Directly after the motor of a small servo comes this wheel, which turns at up to 2,630 rpm. The motor's brass pinion has 9 teeth, module 0.3, 20°, profile shift 0.5, and stands 8.85 mm away; the reduction is 50:9. At stall the wheel passes 0.041 N·m.

It is fixed on a steel pinion with 11 teeth of module 0.3 (20°, shift 0.5), which has the bearing. That pinion's lower end is turned down to 3.63 mm over the tips, teeth running through, and made as long as the wheel is thick.

The wheel's underside runs on a small brass face. From there, the floor is 0.2 mm below, in a round recess of 15.7 mm, and the next wheel turns 1.1 mm above. Greased. We build 50,000 servos a year, one wheel in each.

Fifty teeth of module 0.3 with a shift of −0.5 balance the pinion's +0.5, so the 8.85 mm centres hold exactly. The tips come to 15.3 mm, 0.2 mm clear of the recess all round.

The load is light: 0.041 N·m / 7.5 mm = 5.5 N at the teeth. That allows a disc only 0.8 mm thick, which leaves 0.3 mm under the next wheel. Brass C360 is strong enough, cuts cleanly at this fine module and needs no heat treatment that could warp so thin a disc.

The hole is broached to match the pinion's teeth. At 0.8 mm it is too short to hold the wheel square, so alignment comes from the shoulder that it is pressed against. The fit is tight on the tips, 3.6 mm for 3.63, with play on the flanks. A countersink leads the teeth in.

The part in CadQuery (millimetres):

```python
"""First wheel."""

import math
import cadquery as cq

BREAK = 0.1


class Teeth:
    def __init__(self, count, module, shift, backlash=0, angle=20, topping=0):
        self.count = count
        self.module = module
        self.shift = shift
        self.backlash = backlash
        self.angle = angle
        self.topping = topping  # turned off tips that would be too pointed

    @property
    def pitch_r(self):
        return self.module * self.count / 2

    @property
    def tip_r(self):
        return self.pitch_r + self.module * (1 + self.shift) - self.topping

    @property
    def root_r(self):
        return self.pitch_r - self.module * (1.25 - self.shift)

    def half_angle(self, r):
        """Half the angle that a tooth covers at radius r."""
        pressure = math.radians(self.angle)
        thickness = self.module * (math.pi / 2 + 2 * self.shift * math.tan(pressure)) - self.backlash
        roll = math.acos(min(self.pitch_r * math.cos(pressure) / r, 1))
        return math.degrees(thickness / (2 * self.pitch_r) + math.tan(pressure) - pressure - math.tan(roll) + roll)


WHEEL_1 = Teeth(50, 0.3, -0.5, 0.05)
PINION_1 = Teeth(11, 0.3, 0.5)
WHEEL_1_H = 0.8
STUB_1_D = 3.6
SERRATION_PLAY = 0.04


def polar(r, angle):
    return r * math.cos(math.radians(angle)), r * math.sin(math.radians(angle))


def tooth_gaps(teeth, z, height):
    """The gaps that the hob cuts, with a tooth on +x."""
    half_pitch = 180 / teeth.count
    start_r = max(teeth.root_r, teeth.pitch_r * math.cos(math.radians(teeth.angle)))
    radii = (start_r, (2 * start_r + teeth.tip_r) / 3, teeth.tip_r + teeth.module / 10)
    flank = [polar(r, half_pitch - teeth.half_angle(r)) for r in radii]
    foot = polar(teeth.root_r, half_pitch - teeth.half_angle(start_r))
    mouth = (teeth.tip_r + teeth.module, flank[-1][1])
    other_flank = [(x, -y) for x, y in flank]

    gap = cq.Workplane("XY", origin=(0, 0, z)).moveTo(*foot)
    if start_r > teeth.root_r:
        gap = gap.lineTo(*flank[0])
    gap = (
        gap.threePointArc(flank[1], flank[2])
        .lineTo(*mouth)
        .lineTo(mouth[0], -mouth[1])
        .lineTo(*other_flank[2])
        .threePointArc(other_flank[1], other_flank[0])
    )
    if start_r > teeth.root_r:
        gap = gap.lineTo(foot[0], -foot[1])
    gap = gap.threePointArc((teeth.root_r, 0), foot).close().extrude(height)
    return (
        cq.Workplane("XY")
        .polarArray(0, half_pitch, 360, teeth.count)
        .eachpoint(lambda loc: gap.val().moved(loc))
    )


def serration(pinion, stub_d):
    """Corners of the broached hole that takes a pinion's turned-down teeth: tight on their tips, free on flanks and roots."""
    major, minor = stub_d / 2, pinion.root_r + 0.4 * pinion.module
    half = lambda r: pinion.half_angle(r) + math.degrees(SERRATION_PLAY / r)
    tooth = [(minor, -half(minor)), (major, -half(major)), (major, 0), (major, half(major)), (minor, half(minor))]
    return [polar(r, k * 360 / pinion.count + a) for k in range(pinion.count) for r, a in tooth]


def toothed_hole(on_pinion, stub_d, top, depth):
    """Takes a pinion's stub from above, and is countersunk to guide its teeth in; to be cut away."""
    mouth_r = stub_d / 2 + BREAK
    bottom = top - (mouth_r - on_pinion.root_r)
    countersink = (
        cq.Workplane("XZ")
        .polyline([(0, bottom), (on_pinion.root_r, bottom), (mouth_r, top), (0, top)])
        .close()
        .revolve(360, (0, 0), (0, 1))
    )
    return (
        cq.Workplane("XY", origin=(0, 0, top))
        .polyline(serration(on_pinion, stub_d))
        .close()
        .extrude(-depth)
        .union(countersink)
    )


teeth = WHEEL_1
face = WHEEL_1_H
on_pinion = PINION_1
stub_d = STUB_1_D

result = (
    cq.Workplane("XY")
    .circle(teeth.tip_r)
    .extrude(face)
    .cut(tooth_gaps(teeth, 0, face))
    .cut(toothed_hole(on_pinion, stub_d, face, face))
)
```
